Where the hydraulic ram lifts a forklift's boom, its rod eye sits on a cross pin of 29.95 mm. Design the support that carries this pin on each side of the eye.

From the boom's middle outward: the eye reaches 15 mm and must float 2 mm each way; the ball inside it loads the pin over 11 mm on either side. The boom's side plate, 6 mm thick steel, stands from 64 to 70 mm, and we will cut its hole to suit you. The truck's uprights begin at 156 mm. At the relief valve the ram pushes 31 kN, half on each support.

The pin must not turn. At one end it carries a key 8 mm wide and 10 mm long that stands 2.1 mm above its surface. We want the same piece left and right, 400 a year.

The pin wants its support close to the eye. Held only in the side plates it would bend under 15.5 kN at about 61 mm, some 360 MPa. A boss that starts 17 mm from the middle leaves the eye its 2 mm of float. Held rigidly, it would bring the stress down to about 70 MPa. But the 6 mm side plate tilts with the boss about as readily as the pin bends, so the true value lies well above that, between the two. The pin must therefore be made for the full 360 MPa: 42CrMo4, quenched and tempered, yields at 750 MPa in this size and bears it twice over.

The boss is therefore a thick sleeve through the side plate, 75 mm long, from 17 to 92 mm, and welded in. At 64 mm outside diameter it presses on the 6 mm plate with 15,500 / (64 × 6) = 40 MPa.

It is turned from hollow S355 bar, which welds well. The bore is 30 mm, and one reamer finishes both bosses in line after welding. A keyway 8 mm wide and 2.4 mm deep is broached right through, so either boss can take the key. The ends have 1 mm chamfers.

The part in CadQuery (millimetres):

```python
"""Knee boss. z = 0 is its inner end, 17 mm from the boom's middle, and Z points outward; the keyway, on +X, faces the truck's rear when the boom is down."""

import cadquery as cq

LEAD_IN = 1
PIN_D = 30
PIN_KEY = (8, 5, 10, 2.9)  # the pin's flat key: width, height, length, depth in the pin
KEYWAY_DEEP = 2.4
KNEE_BOSS_D = 64
KNEE_X0 = 17
KNEE_X1 = 92

boss = (
    cq.Workplane("XY")
    .circle(KNEE_BOSS_D / 2)
    .circle(PIN_D / 2)
    .extrude(KNEE_X1 - KNEE_X0)
    .faces("<Z or >Z")
    .edges()
    .chamfer(LEAD_IN)
)

keyway = cq.Workplane("XY").box(
    PIN_D / 2 + KEYWAY_DEEP, PIN_KEY[0], KNEE_X1 - KNEE_X0, centered=(False, True, False)
)

result = boss.cut(keyway)
```
